Three of these go in every unit, 6,000 a year. Each holds a live copper bridge (250 A, 690 V) off an earthed steel door and pushes it into two sprung clips as the door shuts.

Heights are from the seat inside the door, which lies in a channel with 93 mm of flat width; poles are 80 apart. Two 5.2 holes in the seat, for 4.8 rivets, are 34.5 each side of centre. The bridge's tang is 30 wide and 6 thick; its end, with corners rounded to 3.5, is at height 45.7, and a 6.4 hole through it is at 54.7, for a 6 mm cross pin. A fixed cover comes within 70.7 of the seat, and only the copper may go through it. The clips push and pull with up to 50 N. They aren't perfectly in line, so the bridge must be able to shift slightly.

The part is a hollow post on a foot, moulded in flame-retardant glass-filled polyamide, which insulates and stays stiff when warm.

The post is 63.7 mm high, 7 mm clear of the cover. It tapers from 47 x 23.8 mm at the foot at 4.5 degrees a side, so it stands on a broad root and draws freely from the mould. It is cored from below with 3 mm walls, to avoid a thick block that would sink.

The tang drops into a socket 18 mm deep and 30.6 x 6.45 mm wide at its mouth. That leaves 0.3 mm at each end and about 0.2 mm at each face there, so the bridge can settle between its clips. A 6.2 mm hole through both cheeks takes the cross pin. It is drilled after moulding, which saves a side core.

The foot is 89 x 40 mm and 3.5 mm thick, with 4.9 mm holes over those in the seat.

The part in build123d (millimetres):

```python
"""Phase carrier."""

from build123d import *
from build123d.topology import topo_explore_connected_faces

LIGHT = 1.21
T = 1.52
BAR_T = 4.76
WALL = 3
DRAFT = 1
FINE = 0.5
BLADE_T = 6
CLIP_H = 47
PAN_Y = 180
BASE_H = 30
TERMINAL_Y = PAN_Y - BASE_H - BAR_T
LINK_Y = TERMINAL_Y - BAR_T
CARRIER_RIVETS = 69
CARRIER_Y = T + LIGHT
KNIFE_WIPE = 24
BRIDGE_H = 69
TANG_W = 30
SOCKET = 18
CARRIER_PIN_HOLE = 6.2
KNIFE_Y = LINK_Y - CLIP_H + KNIFE_WIPE
CARRIER_H, CARRIER_W, CARRIER_FOOT = KNIFE_Y - BRIDGE_H + SOCKET - CARRIER_Y, 40, 3.5


def inside_corners(part, z=None):
    """A moulding's sharp inside edges: all of them, or those that lie at one level."""
    def hollow(edge):
        at = edge @ 0.5
        normals = [Face(face).normal_at(at) for face in topo_explore_connected_faces(edge, part)]
        return normals[0].dot(normals[-1]) < 0.9 and part.solid().is_inside(at + (normals[0] - normals[-1]) * 0.02)
    edges = part.edges() if z is None else part.edges().filter_by_position(Axis.Z, z - 0.01, z + 0.01)
    return edges.filter_by(hollow)


def carrier_moulding(lead=0, stagger=0):
    """A lead makes the post taller, and a stagger shifts the two rivet holes opposite ways across the foot. Both are 0 for this part."""
    height = CARRIER_H + lead
    with BuildPart() as p:
        with BuildSketch():
            RectangleRounded(CARRIER_RIVETS + 20, CARRIER_W, 5)
        extrude(amount=CARRIER_FOOT, taper=DRAFT)
        with BuildSketch():
            RectangleRounded(47, 23.8, 8)
        extrude(amount=height, taper=4.5)
        with BuildSketch():
            RectangleRounded(47 - 2 * WALL, 23.8 - 2 * WALL, 5.5)
        extrude(amount=height - SOCKET - WALL, taper=4.5, mode=Mode.SUBTRACT)
        fillet(inside_corners(p.part), WALL / 2)
        with BuildSketch(Plane.XY.offset(height)):
            Rectangle(TANG_W + 0.6, BLADE_T + 0.45)
        extrude(amount=-SOCKET, taper=FINE, mode=Mode.SUBTRACT)
        fillet(inside_corners(p.part, height - SOCKET).filter_by(Axis.Y), WALL / 2)
        with Locations((-CARRIER_RIVETS / 2, stagger), (CARRIER_RIVETS / 2, -stagger)):
            Hole(4.9 / 2)
    return p.part


lead = 0
stagger = 0

with BuildPart() as p:
    add(carrier_moulding(lead, stagger))
    with Locations(Location((0, 0, CARRIER_H + lead - SOCKET / 2), (90, 0, 0))):
        Hole(CARRIER_PIN_HOLE / 2)

result = p.part
```
